A belt drives each wheel of a patrol robot and swings with the wheel's arm. This part closes the belt's housing on the side toward the arm. Datum: the arm's pivot at (0, 0), x toward the axle, y up.

- It lies on the arm's flat outer face, which has M5 threads at x = 104, 121 and 138, y = 0. The outer two also hold the housing's guard.
- The guard's inner wall follows a 34 mm radius round the pivot and a 49 mm radius round (193.72, 0), joined by tangents. Its edge has a recess 2 mm wider all round, cut to this part's thickness.
- An arm eye of 52 mm radius turns at the pivot, flush with the face.
- An axle collar 38 mm across can be set anywhere on a 2 mm radius round (193.72, 2).
- In use the arm slopes down 6.8 degrees toward the axle. Water must get out.
- Left and right robot sides; 200 a year in all.

Everything it touches is flat, so a flat laser-cut sheet does the job, and turned over it serves the other side of the robot. It is 1.9 mm of 5052, which stands road spray well, and it is anodised.

The outline lies 1.7 mm outside the guard's inner wall, so it sits in the 2 mm recess with 0.3 mm to spare and the joint is stepped against spray. The end at the pivot is hollowed to a 52.8 mm radius, 0.8 mm clear of the turning eye.

The axle hole is 42.6 mm across, centred on (193.72, 2). The collar reaches 19 + 2 = 21 mm from there, so 0.3 mm remains at every setting. Three 5.5 mm holes take the M5 screws. The middle one holds the plate by itself while the belt is laid in; the other two clamp plate and guard together. A 6 mm drain sits at the housing's lowest point with the arm at its normal slope.

The part in FreeCAD (millimetres):

```python
"""Front back plate."""

import math
import FreeCAD as App
import Part
from FreeCAD import Vector

CLEAR = {3: 3.4, 4: 4.5, 5: 5.5, 6: 6.6, 8: 9}
WHEEL_D = 180
PIVOT_Z = 113
ARM_L = 193.72
EYE_D = 104
CRANK_THROW = 2
AXLE_COLLAR = (38, 2.5)
GUARD_SCREW_X, BACK_SCREW_X, GUARD_RADII = (104, 138), 121, (34, 49)  # the screws are reached through the wheel arch; the radii are inside, round each pulley
GUARD_PLAY = 0.8
BACK_T = 1.9
BACK_REBATE = 1.7
BACK_DRAIN_D = 6
ARM_DROOP = math.asin((PIVOT_Z - WHEEL_D / 2) / ARM_L)
Z = Vector(0, 0, 1)

CASE_SCREWS = [(x, 0) for x in (*GUARD_SCREW_X, BACK_SCREW_X)]
GUARD_LEAN = math.asin((GUARD_RADII[1] - GUARD_RADII[0]) / ARM_L)
BACK_NOSE = (EYE_D / 2 + GUARD_PLAY, 38)  # radius of the plate's hollow end, x of its horns
AXLE_WAY = (ARM_L, CRANK_THROW, AXLE_COLLAR[0] + 2 * CRANK_THROW + 0.6)  # a hard blow on the housing from below goes on into the axle here
BACK_DRAIN = Vector(ARM_L, 0, 0) + App.Rotation(Z, math.degrees(ARM_DROOP)).multVec(Vector(0, BACK_DRAIN_D / 2 + 0.3 - GUARD_RADII[1], 0))  # at the lowest point, on the side away from the tyre
CASE_HOLES = [(*at, CLEAR[5]) for at in CASE_SCREWS]
BACK_HOLES = [AXLE_WAY, (BACK_DRAIN.x, BACK_DRAIN.y, BACK_DRAIN_D), *CASE_HOLES]


def case_side(x, more):
    """The point of a case's lower side at this x, so far outside the guard's inner wall."""
    return x, -(GUARD_RADII[0] + more + x * math.sin(GUARD_LEAN)) / math.cos(GUARD_LEAN)


def back_outline():
    (radius, horn), b = BACK_NOSE, GUARD_RADII[1] + BACK_REBATE
    tip = (horn, -math.sqrt(radius ** 2 - horn ** 2))
    corner = case_side(horn, BACK_REBATE)
    tangent = (ARM_L - b * math.sin(GUARD_LEAN), -b * math.cos(GUARD_LEAN))  # where the side runs into the round end
    lower = [Vector(x, y, 0) for x, y in (tip, corner, tangent)]
    upper = [Vector(p.x, -p.y, 0) for p in lower]
    return Part.Wire([
        Part.Arc(upper[0], Vector(radius, 0, 0), lower[0]).toShape(),
        Part.makeLine(lower[0], lower[1]),
        Part.makeLine(lower[1], lower[2]),
        Part.Arc(lower[2], Vector(ARM_L + b, 0, 0), upper[2]).toShape(),
        Part.makeLine(upper[2], upper[1]),
        Part.makeLine(upper[1], upper[0]),
    ])


flat = Part.Face(back_outline()).extrude(Z * BACK_T)
holes = [Part.makeCylinder(d / 2, BACK_T + 2, Vector(u, v, -1)) for u, v, d in BACK_HOLES]

result = flat.cut(holes)
Part.show(result)
```
